A stainless vacuum chamber of about 20 kg stands on a deck by two of these parts, one 85 and one 215 mm behind the cabinet's front. Datum: the deck's top and the chamber's centre line.

- The chamber's underside is 40 mm above the deck, 230 wide, and flat to 102 mm on each side of the centre line. Its wall is 304.
- Each part stands on two brass levelling screws, M16 × 1 and 13 long, at ±125 mm. They rest on the deck and must lift or lower the chamber by 3 mm.
- The screws are turned, and then clamped through an 18 mm washer, from above, beside the chamber.
- A push of 100 N on the door, 155 mm above the deck, must not rock the chamber.
- The chamber warms to 60 °C.
- 200 are needed a year.

The screws have to stand outside the chamber, so the foot must reach from under its belly to threads at ±125 mm. A hat folded from 4 mm stainless plate gives that in one piece. As the chamber is 304 too, it can be welded on directly.

The hat is 210 wide and 35 high, so its brims hover 5 mm over the deck. With 3 mm of travel either way, they stay on the 13 mm screws. Each brim is 32 long and has an M16 × 1 thread, four turns in the plate.

A quarter of the weight is 50 N. The push adds 100 × 155 / 130 / 2 = 60 N. Those 110 N act 20 mm from the upright wall: 2,200 N mm on a strip 30 × 4 give 28 MPa, which is little for this steel.

The model, in CadQuery:

```python
"""Chamber foot. z = 0 is the underside of its brims, 5 mm above the deck."""

import cadquery as cq

ANGLE_Z = 225
DECK_T = 2
DECK_Z = ANGLE_Z + DECK_T
CHAMBER_Z = 382
BOX = 220
WALL = 5
SADDLE_W = 210
SADDLE_FOOT = 32
SADDLE_T = 4
SADDLE_L = 30
SADDLE_SCREW_X = 125
LEVELLER_D = 16
SADDLE_GAP = 5
SADDLE_H = CHAMBER_Z - BOX / 2 - WALL - DECK_Z - SADDLE_GAP


def hat(w, h, foot, t):
    """The section of a hat, w wide and h high outside, whose feet lie on y = 0."""
    return [
        (w / 2 + foot, t),
        (w / 2, t),
        (w / 2, h),
        (-w / 2, h),
        (-w / 2, t),
        (-w / 2 - foot, t),
        (-w / 2 - foot, 0),
        (-w / 2 + t, 0),
        (-w / 2 + t, h - t),
        (w / 2 - t, h - t),
        (w / 2 - t, 0),
        (w / 2 + foot, 0),
    ]


def at_bend(edge):
    """True for the edges at the bends, False for those at the ends of the feet."""
    return abs(edge.Center().x) < SADDLE_W / 2 + SADDLE_T


def make_chamber_foot():
    foot = (
        cq.Workplane("XZ")
        .polyline(hat(SADDLE_W, SADDLE_H, SADDLE_FOOT, SADDLE_T))
        .close()
        .extrude(SADDLE_L / 2, both=True)
    )
    # inside of the bends, then outside
    foot = foot.edges("|Y and (not <Z) and (not >Z)").filter(at_bend).fillet(SADDLE_T)
    foot = foot.edges("|Y and (<Z or >Z)").filter(at_bend).fillet(2 * SADDLE_T)

    screws = (
        cq.Workplane("XY")
        .pushPoints([(-SADDLE_SCREW_X, 0), (SADDLE_SCREW_X, 0)])
        .circle(LEVELLER_D / 2)
        .extrude(SADDLE_H, both=True)
    )
    return foot.cut(screws)


result = make_chamber_foot()
```
